While a transformer stands on its foundation, its four rollers hang on a flat strap at the front. Two of these brackets carry the strap, one on each base channel.

Take as datum the M16 bolt hole in the channel's top face, which is 120 mm wide and ends 60 mm in front of the hole. The strap's front face is upright, 72 mm behind the hole, and has an M16 bolt 43 mm above the channel. Cooling fins hang over the place from 123 mm up. Each bracket bears at most 8.5 kg, whose centre lies no more than 87 mm in front of the strap's face. The rollers must come off on site with ordinary spanners. Rain and road salt reach it. 3,000 a year.

Two bolts at right angles ask for a plain L. It is laser-cut from 4 mm mild steel, 40 mm wide, bent once, tumbled and zinc plated.

The foot is 86 mm long, so it reaches 14 mm past the centre of the channel's hole. The upright is 60 mm high and lies against the strap's front face. Both holes are 18 mm, which gives an M16 bolt 1 mm all round to take up the welded base's errors.

The load hangs in front of the upright and bends it: 83.4 N × 87 mm = 7.3 N m. The weakest section is across the upper hole, where 22 mm of width remain: 7,300 / (22 × 4² / 6) = 124 MPa, about half the yield of 235 MPa.

The model, in CadQuery:

```python
"""Carrier angle.

The origin is on the channel's top face, at the strap's front face, 72 mm straight behind the channel's bolt hole; -Y is to the front.
GAUGE is the distance between a channel's front and rear bolt holes. CARRIER_Y is the strap's front face from the transformer's middle,
and CARRIER_Z is the height of the strap's bolt from the floor.
"""

import cadquery as cq

CLEAR = {6: 6.6, 8: 9, 10: 11, 12: 13.5, 16: 18, 20: 21}
GAUGE = 550
CHANNEL_H = 52
CARRIER_Y = -203
CARRIER_Z = 95
ANGLE_W, ANGLE_L, ANGLE_H, ANGLE_T = 40, 86, 60, 4

t = ANGLE_T
piece = (
    cq.Workplane("YZ")
    .moveTo(0, ANGLE_H)
    .lineTo(-t, ANGLE_H)
    .lineTo(-t, 2 * t)
    .tangentArcPoint((-2 * t, t), relative=False)
    .lineTo(-ANGLE_L, t)
    .lineTo(-ANGLE_L, 0)
    .lineTo(-2 * t, 0)
    .tangentArcPoint((0, 2 * t), relative=False)
    .close()
    .extrude(ANGLE_W / 2, both=True)
)
foot_hole = (
    cq.Workplane("XY")
    .center(0, -GAUGE / 2 - CARRIER_Y)
    .circle(CLEAR[16] / 2)
    .extrude(t)
)
wall_hole = (
    cq.Workplane("XZ")
    .center(0, CARRIER_Z - CHANNEL_H)
    .circle(CLEAR[16] / 2)
    .extrude(t)
)

result = piece.cut(foot_hole).cut(wall_hole)
```
